- Encloses the back of an ultrasound transducer and joins it to its coax jack. The case is also the current's return path from lens to cable screen.
- Datum: the flat shoulder under the lens; sizes run downward.
- Lens: M12 x 1 male spigot, 6 mm long, with a piezo disc 10 mm across and 0.2 mm thick on its end. Nothing but the jack's pin may touch the disc.
- Jack: M6 x 1 thread 6 mm long, 9 mm flange. Its sprung pin, 1.2 mm thick, must bear on the disc and reaches 13.8 mm above the jack's seat.
- Basin: lens and case drop in together from above, through a 15 mm hole that ends 14 mm below the datum. Below that there is room for a spanner.
- The case must be held still while the coax plug is tightened.
- Dry in normal use, under a wet basin. 150 a year.

Brass C360 conducts the return current and cuts threads cleanly. The case is turned, bored and tapped in one chucking, so both threads share an axis and the pin meets the disc at its middle.

- **Length:** 20 mm, from 6 mm of spigot, 0.2 mm of disc and 13.8 mm of pin.
- **Outside:** 14.9 mm, to drop through the basin's 15 mm hole.
- **Top:** the M12 x 1 thread is 7.5 mm deep, more than the spigot's 6 mm. The rim therefore pulls up tight on the lens's shoulder and makes the electrical contact.
- **Chamber:** the bore goes on at 11 mm to a depth of 10 mm, which leaves 3.8 mm of air behind the disc.
- **Bottom:** an M6 x 1 thread, tapped right through from a 5 mm hole and drawn as a plain 6 mm bore, takes the jack's thread and clears its pin by 1.9 mm all round.
- **Flats:** 13 mm across, on the last 5.5 mm. They start 0.5 mm below the basin, where a spanner can hold the case.

CAD program (build123d, mm):

```python
"""Transducer case."""

from build123d import *

LENS_THREAD = (12, 1, 6)
CASE_D = 14.9
CASE_L = 20
CASE_FLATS = (13, 5.5)
CUT = Mode.SUBTRACT


def block(x, y, z, mode=Mode.ADD):
    with Locations((min(x), min(y), min(z))):
        Box(*(abs(b - a) for a, b in (x, y, z)), align=Align.MIN, mode=mode)


def turned(points):
    """A piece that is round about Z, from (radius, z) corners."""
    with BuildPart() as p:
        with BuildSketch(Plane.XZ):
            Polygon(*points, align=None)
        revolve(axis=Axis.Z)
    return p.part


THREAD_R = LENS_THREAD[0] / 2
CASE = [(CASE_D / 2, -CASE_L), (CASE_D / 2, 0), (THREAD_R, 0), (THREAD_R, -7.5), (THREAD_R - 0.5, -7.5), (THREAD_R - 0.5, -10), (3, -10), (3, -CASE_L)]

with BuildPart() as p:
    add(turned(CASE))
    for s in (-1, 1):
        block((s * CASE_FLATS[0] / 2, s * CASE_D), (-CASE_D, CASE_D), (-CASE_L, CASE_FLATS[1] - CASE_L), CUT)

result = p.part
```
